A padded wrist wrap closes on the thumb side, where its edge meets the edge of a cuff that runs under the wrist. The two edges face one another over a length of about 30 mm, on a convex part of the wrist. Please design the piece that closes them.

One end is sewn permanently to the cuff. The other is opened and closed by a therapist or by the wearer's free hand each time the device is put on, and must allow for wrists of slightly different girth. The wrap's outer cloth has a looped face. The tension across the joint is 20 N. It has to bear sweat and wiping, and nothing hard may press on the wrist. 20 a year.

Hook tape closes at any position, so it copes with different girths, and it has no hard parts. I use 1 mm tape, 22 mm wide, which fits on the 30 mm joint with room at both ends.

The lap on the wrap is 20 mm long. Its area is 20 x 22 = 440 mm², and at 0.1 N/mm² in shear it holds 44 N, about twice the 20 N across the joint. The other 8 mm lie on the cuff and take the seam.

Across the joint the tape follows the wrist in an arc of 20 mm radius, so that neither end stands off. It is a plain rectangle, cut to length from the roll by laser.

The model, in CadQuery:

```python
"""Closure tab."""

import math
import cadquery as cq

TAPE_T = 1
TAB_W = 22
TAB_LAP = 20
TAB_SEWN = 8
TAB_R = 20
TAB_FALL = 1.1


def sin(degrees):
    return math.sin(math.radians(degrees))


def cos(degrees):
    return math.cos(math.radians(degrees))


def left(point, heading, distance):
    return (point[0] - distance * sin(heading), point[1] + distance * cos(heading))


wrap_end = (-TAB_LAP, -TAB_FALL)
centre = (0, TAPE_T / 2 - TAB_R)
sewn_end = (TAB_SEWN, -TAB_FALL)

# headings of the two straight runs, tangent to the bend
rise = -TAB_FALL - centre[1]
before = math.degrees(math.asin(TAB_R / math.hypot(TAB_LAP, rise)) - math.atan2(rise, TAB_LAP))
after = math.degrees(math.atan2(rise, TAB_SEWN) - math.asin(TAB_R / math.hypot(TAB_SEWN, rise)))


def edge(side):
    """From its end on the wrap, over the opening, to the end that is sewn to the cuff."""
    shift = side * TAPE_T / 2
    return [
        left(wrap_end, before, shift),
        left(centre, before, TAB_R + shift),
        left(centre, (before + after) / 2, TAB_R + shift),
        left(centre, after, TAB_R + shift),
        left(sewn_end, after, shift),
    ]


top = edge(1)
bottom = edge(-1)

result = (
    cq.Workplane("XZ")
    .moveTo(*top[0])
    .lineTo(*top[1])
    .threePointArc(top[2], top[3])
    .lineTo(*top[4])
    .lineTo(*bottom[4])
    .lineTo(*bottom[3])
    .threePointArc(bottom[2], bottom[1])
    .lineTo(*bottom[0])
    .close()
    .extrude(TAB_W / 2, both=True)
)
```
